- Job: close the front and outer side of a rear column on a panel stacker, so nobody reaches the lift chain beside its post.
- Datum: the post's outer front edge, at the floor.
- Post: 80 wide inward, 180 deep backward, corners rounded 7.5, up to 2,100 mm. Its wall is 5, and its back is tapped M6 22 mm inward, at 200, 750, 1,400 and 2,000 mm. A foot plate covers the floor to 15 mm; a beam sits on top.
- The front must be closed to 200 mm inward, where another sheet shuts the inner side from 33 mm back; the platform arm passes through the gap. That sheet also covers the post's back from 40 mm inward.
- A platform arm travels up and down behind the front, from 6 to 21 mm back and from 105 mm inward.
- The front carries a 0.45 kg door lock, centred 135 mm inward at 1,945 mm. It is screwed to a tapped pad, 60 wide, 90 high and 6 thick, that is welded to the finished sheet. Its bolt holds the shut door 80 mm inward; the door opens forward, so a pull on it draws the front off the post.
- It goes on from the outside, with the post already standing.
- Indoors, board dust. 30 a year.

To keep hands out and bear the lock's weight, 2 mm S235 is enough, laser-cut and folded, then painted. A pull on the locked door asks for more, as the last two paragraphs show.

Three faces make a U that slides over the post from outside: a 202 mm front, a 184 mm flank and a 38 mm lip behind. The lip stops short of the other sheet's edge at 40 mm. Front and flank lie on the post's faces with all their thickness outward, so the platform arm keeps its 6 mm. The bends have a 2.5 mm inside radius, tighter than the post's corners, so the sheet seats flat.

The lip is screwed into the post's back with four M6 screws. The flank stays clean, and the front has only two screws, beside the lock. The holes are 7 mm, which forgives pitch errors over a row 1,800 mm long. The sheet runs from 18 to 2,098 mm, clear of foot plate and beam.

Alone, the front is too weak for a hard pull on the locked door. 1,000 N at the bolt, 80 mm from the flank, bends some 250 mm of the sheet's height: 80,000 N mm over 250 x 2² / 6 = 167 mm³ is 480 MPa, and S235 yields at 235. So the lock's pad is screwed to the post through two 7 mm holes in the front, 60 mm inward at 1,885 and 2,005 mm. The pad's designer is asked to make the 6 mm pad 150 high, with two ears that reach out to 40 mm inward and leave 40 mm of height free between them for the door's striker; each ear has a 7 mm hole over the one in the front. The post's designer is asked for two M6 threads in the front wall, behind these holes. An M6 x 16 screw goes through each ear.

The bolt then pulls 20 mm inward of the screws, and the ears' ends bear on the post 20 mm outward of them, so each screw takes 1,000 N, which an M6 thread in a 5 mm wall holds easily. At the lock's edge, 25 mm from the bolt, the two ears carry 25,000 N mm over 2 x 55 x 6² / 6 = 660 mm³, which is 38 MPa. The model below shows the sheet without the pad.

The model, in build123d:

```python
"""Near shell. Z is up from the floor. The brief's datum lies at (1790, 1750, 0); inward is -X and backward is +Y."""

from build123d import *

CUT = Mode.SUBTRACT
COARSE = {6: 7}  # clearance holes by thread, ISO 273 coarse, for long rows of screws
BEND = 1.25  # inside bend radius, in thicknesses
FOOT_T = 15
POST_X = 1710
POST_TOP = 2100
REAR_POST_W = 80
REAR_POST_Y = (1750, 1930)
REAR_POST_MID = POST_X + REAR_POST_W / 2
REAR_COLUMN_X = 1590
REAR_COLUMN_Z = (FOOT_T + 3, 2145)
SHELL_T = 2
SHELL_OUT = POST_X + REAR_POST_W + SHELL_T
SHELL_SCREW_X, SHELL_SCREW_Z = 18, (200, 750, 1400, 2000)  # outward from the middle of the post's back, and up from the floor
PAD_SCREW_X, PAD_SCREW_Z = 20, (1885, 2005)  # inward from the middle of the post's front, and up from the floor


def outline(*corners):
    """A polygon. A corner (u, v, r) is rounded."""
    area = sum(a[0] * b[1] - a[1] * b[0] for a, b in zip(corners, corners[1:] + corners[:1]))
    with BuildSketch() as sketch:
        Polygon(*[c[:2] for c in (corners if area > 0 else corners[::-1])], align=None)
        for u, v, r in (c for c in corners if len(c) > 2):
            fillet(sketch.vertices().sort_by_distance((u, v, 0))[0], r)
    return sketch.sketch


def folded(t, *points, bend=BEND):
    """The section of a sheet with square bends, all to the left; the points lie on its outside."""
    ways = [(Vector(b) - Vector(a)).normalized() for a, b in zip(points, points[1:])]
    lefts = [Vector(-w.Y, w.X) * t for w in ways]
    inside = [Vector(p) + sum(lefts[max(k - 1, 0):k + 1], Vector()) for k, p in enumerate(points)]
    bent = range(1, len(points) - 1)
    return outline(*[(*p, (bend + 1) * t) if k in bent else p for k, p in enumerate(points)], *[(p.X, p.Y, bend * t) if k in bent else (p.X, p.Y) for k, p in enumerate(inside)][::-1])


def prism(axis, a, b, sketch, mode=Mode.ADD):
    """Extrudes a sketch from a to b along an axis. The sketch's u and v are the two other axes, in alphabetical order."""
    plane = {"x": Plane.YZ.offset(min(a, b)), "y": Plane.XZ.offset(-max(a, b)), "z": Plane.XY.offset(min(a, b))}[axis]
    extrude(plane * sketch, abs(b - a), dir=plane.z_dir, mode=mode)


def rounds(axis, a, b, d, spots=((0, 0),), mode=Mode.ADD):
    with BuildSketch(mode=Mode.PRIVATE) as circles:
        with Locations(*spots):
            Circle(d / 2)
    prism(axis, a, b, circles.sketch, mode)


def holes(axis, a, b, d, spots=((0, 0),)):
    rounds(axis, a, b, d, spots, CUT)


def column_shell(s):
    """Face and flank of the rear column on the side s. It slides on over the post, and its lip is screwed to the post's back."""
    face, back = REAR_POST_Y
    corners = [(REAR_COLUMN_X, face - SHELL_T), (SHELL_OUT, face - SHELL_T), (SHELL_OUT, back + SHELL_T), (REAR_POST_MID + 4, back + SHELL_T)]
    prism("z", REAR_COLUMN_Z[0], POST_TOP - 2, folded(SHELL_T, *[(s * x, y) for x, y in corners][::s]))
    holes("y", back, back + SHELL_T, COARSE[6], [(s * (REAR_POST_MID + SHELL_SCREW_X), z) for z in SHELL_SCREW_Z])


with BuildPart() as sheet:
    column_shell(1)
    holes("y", REAR_POST_Y[0] - SHELL_T, REAR_POST_Y[0], COARSE[6], [(REAR_POST_MID - PAD_SCREW_X, z) for z in PAD_SCREW_Z])  # the lock's pad is screwed through them to the post, which takes a pull on the locked door

result = sheet.part
```
